This cover closes a micro servo's gear room, carries its output bearing and bolts it to a helicopter. Datum: centre of the servo's base, x towards the output, z up (mm).

- Section below: 23 x 12, R1, joint at z 19.2; its lip is 21.96 x 10.46, R3.58, 1.8 high.
- Output x 5.75: bearing 5 x 8 x 2, underside z 25.3; wheel Ø10.2, top z 25.15; spline Ø4.9 passes out. The horn's hub starts above z 27.8.
- Pins Ø1.2: x -0.55, top z 26.5; x -6.1, top z 26.1. Their gears end at z 25.25 and 24.85, and need 0.05 end play.
- Four M1.2 screws at 21 x 10, heads Ø2 x 0.7, seated at z 26.2.
- Mount: face z 20, opening 23.3 x 12.3, M2 screws at 28 x 6.8.
- Loads: 0.40 N m, and 40 N sideways at the horn.
- 5,000 a year, black.

A 10.2 wheel in a 12 wide case decides the walls. The gear room is 10.5 wide, which leaves 0.15 beside the wheel and 0.75 of wall; the end walls are 0.5. Such walls suit milling better than casting, and 6061-T6 anodises black. Corners of R3.6 keep 0.3 of metal between the room and the screw holes.

The ceiling is stepped, 25.3 in front and 24.9 behind, so each gear gets its 0.05. The pin seats are 1.3 deep and 0.004 loose, because the cover has to slide on.

The bearing reaches z 27.3, above the case's top at 27, so a Ø9 boss rises to 27.8 round it. A 0.1 relief keeps the boss off the turning inner ring.

The lugs are 1.1 thick, with 2.5 holes for the M2 screws and a 2 mm slot at each end. A 0.3 blend eases the corner where they meet the walls.

The part in FreeCAD (millimetres):

```python
"""Top case."""

import FreeCAD as App
import Part
from FreeCAD import Vector

CASE_L, CASE_W, CASE_H, CORNER_R = 23, 12, 27, 1
DECK_Z = 19.2
TOP_CHAMFER = 0.5
BLEND_R = 0.3
BOSS_D, BOSS_Z, BOSS_CHAMFER, BOSS_HOLE_D = 9, 27.8, 0.3, 5.2
LUG_SPAN, LUG_Z, LUG_T = 32, 20, 1.1
LUG_HOLE_D, LUG_PITCH_X, LUG_PITCH_Y, LUG_SLOT_W = 2.5, 28, 6.8, 2
SCREW_SEAT_Z = 26.2
SCREW_RECESS_D = 3
SCREW_PITCH_X, SCREW_PITCH_Y = CASE_L - 2 * CORNER_R, CASE_W - 2 * CORNER_R
SCREW_HOLE_D = 1.3
LEAD_IN, FINE_LEAD_IN, THIN_LEAD_IN = 0.3, 0.15, 0.1
MODULE = 0.3
PINION_1, WHEEL_2 = 8, 29  # teeth
PINION_3, OUTPUT_WHEEL = 9, 33


def centres(pinion, wheel):
    return MODULE * (pinion + wheel) / 2


OUTPUT_X = 5.75
MIDDLE_X = OUTPUT_X - centres(PINION_3, OUTPUT_WHEEL)
REAR_X = MIDDLE_X - centres(PINION_1, WHEEL_2)
UPPER_BEARING_OUTSIDE, UPPER_BEARING_WIDTH = 8, 2
PIN_D = 1.2
GEAR_ROOM_L, GEAR_ROOM_W, ROOM_R = 22, 10.5, 3.6
CEILING_Z, SHELF_Z, SHELF_X = 25.3, 24.9, -3  # the ceiling steps down behind SHELF_X, over the second gear
PIN_SLIP = 0.004
PIN_SEAT_D = PIN_D + PIN_SLIP
PIN_SEAT_DEPTH = 1.3
BEARING_PRESS, RELIEF, RELIEF_D = 0.01, 0.1, 7  # the relief keeps the boss off the inner ring
UPPER_SEAT_D = UPPER_BEARING_OUTSIDE - BEARING_PRESS


def edges_at(part, z):
    return [e for e in part.Edges if abs(e.BoundBox.ZMin - z) + abs(e.BoundBox.ZMax - z) < 1e-4]


def inner_edges(part, z):
    """The edges of the longest inner wire of the level face at height z."""
    face = [f for f in part.Faces if f.BoundBox.ZLength < 1e-3 and abs(f.CenterOfMass.z - z) < 1e-3][0]
    return sorted(face.Wires, key=lambda wire: wire.Length)[-2].Edges


def box(length, width, height, z, x=0):
    """A box centred on (x, 0) that stands on height z."""
    return Part.makeBox(length, width, height, Vector(x - length / 2, -width / 2, z))


def rounded_box(length, width, height, r, z, x=0):
    block = box(length, width, height, z, x)
    return block.makeFillet(r, [e for e in block.Edges if e.BoundBox.ZLength > height / 2])


def lead_in(x, z, d, size=LEAD_IN):
    """The cone that breaks the mouth of a bore that runs up from height z."""
    return Part.makeCone(d / 2 + size, d / 2 - size, 2 * size, Vector(x, 0, z))


SCREW_PLACES = [(sx * SCREW_PITCH_X / 2, sy * SCREW_PITCH_Y / 2) for sx, sy in ((-1, -1), (1, -1), (1, 1), (-1, 1))]
PIN_HEADS = [(MIDDLE_X, CEILING_Z), (REAR_X, SHELF_Z)]  # x and mouth


def lug_slot(x, height):
    r = LUG_SLOT_W / 2
    x1, x2 = x - (LUG_SPAN - LUG_PITCH_X) / 2, x + (LUG_SPAN - LUG_PITCH_X) / 2
    a, b = Vector(x1, -r, LUG_Z), Vector(x2, -r, LUG_Z)
    c, d = Vector(x2, r, LUG_Z), Vector(x1, r, LUG_Z)
    wire = Part.Wire([
        Part.LineSegment(a, b).toShape(),
        Part.Arc(b, Vector(x2 + r, 0, LUG_Z), c).toShape(),
        Part.LineSegment(c, d).toShape(),
        Part.Arc(d, Vector(x1 - r, 0, LUG_Z), a).toShape(),
    ])
    return Part.Face(wire).extrude(Vector(0, 0, height))


def lug_outline(height):
    outline = rounded_box(LUG_SPAN, CASE_W, height, CORNER_R, LUG_Z)
    return outline.cut([lug_slot(x, height) for x in (-LUG_SPAN / 2, LUG_SPAN / 2)])


def high_room():
    """Where the ceiling of the gear room stands at its full height."""
    length = GEAR_ROOM_L / 2 - SHELF_X
    return rounded_box(length, GEAR_ROOM_W, CEILING_Z - SHELF_Z, ROOM_R, SHELF_Z, SHELF_X + length / 2)


top = rounded_box(CASE_L, CASE_W, CASE_H - DECK_Z, CORNER_R, DECK_Z)
top = top.makeChamfer(TOP_CHAMFER, edges_at(top, CASE_H))
top = top.fuse(Part.makeCylinder(BOSS_D / 2, BOSS_Z - CASE_H, Vector(OUTPUT_X, 0, CASE_H))).removeSplitter()
top = top.makeChamfer(BOSS_CHAMFER, edges_at(top, BOSS_Z))
boss_foot = [e for e in edges_at(top, CASE_H) if isinstance(e.Curve, Part.Circle) and e.Curve.Radius > CORNER_R]
top = top.makeFillet(BLEND_R, boss_foot)

# Lugs, for a helicopter frame's 28 x 6.8 micro servo pattern: a plate, blended into the walls and cut to its outline
top = top.fuse(box(LUG_SPAN + 2, CASE_W + 2, LUG_T, LUG_Z)).removeSplitter()
top = top.makeFillet(BLEND_R, inner_edges(top, LUG_Z + LUG_T))
waste = box(LUG_SPAN + 2, CASE_W + 2, 2 * LUG_T, LUG_Z).cut(lug_outline(2 * LUG_T))
lug_holes = [
    Part.makeCylinder(LUG_HOLE_D / 2, 2 * LUG_T, Vector(sx * LUG_PITCH_X / 2, sy * LUG_PITCH_Y / 2, LUG_Z))
    for sx in (-1, 1) for sy in (-1, 1)
]
top = top.cut([waste] + lug_holes).removeSplitter()

for x, y in SCREW_PLACES:
    top = top.cut(Part.makeCylinder(SCREW_RECESS_D / 2, CASE_H - SCREW_SEAT_Z, Vector(x, y, SCREW_SEAT_Z)))
    top = top.cut(Part.makeCylinder(SCREW_HOLE_D / 2, CASE_H - DECK_Z, Vector(x, y, DECK_Z)))

# Gear room, bearing seat and pin seats
top = top.cut(rounded_box(GEAR_ROOM_L, GEAR_ROOM_W, SHELF_Z - DECK_Z, ROOM_R, DECK_Z))
top = top.cut(high_room()).removeSplitter()
top = top.makeChamfer(THIN_LEAD_IN, inner_edges(top, DECK_Z))
seat = Vector(OUTPUT_X, 0, CEILING_Z)
top = top.cut(Part.makeCylinder(UPPER_SEAT_D / 2, UPPER_BEARING_WIDTH, seat))
top = top.cut(Part.makeCylinder(RELIEF_D / 2, UPPER_BEARING_WIDTH + RELIEF, seat))
top = top.cut(Part.makeCylinder(BOSS_HOLE_D / 2, BOSS_Z - CEILING_Z, seat))
top = top.cut(lead_in(OUTPUT_X, CEILING_Z, UPPER_SEAT_D))
for x, z in PIN_HEADS:
    top = top.cut(Part.makeCylinder(PIN_SEAT_D / 2, PIN_SEAT_DEPTH, Vector(x, 0, z)))
    top = top.cut(lead_in(x, z, PIN_SEAT_D, FINE_LEAD_IN))

result = top.removeSplitter()
Part.show(result)
```
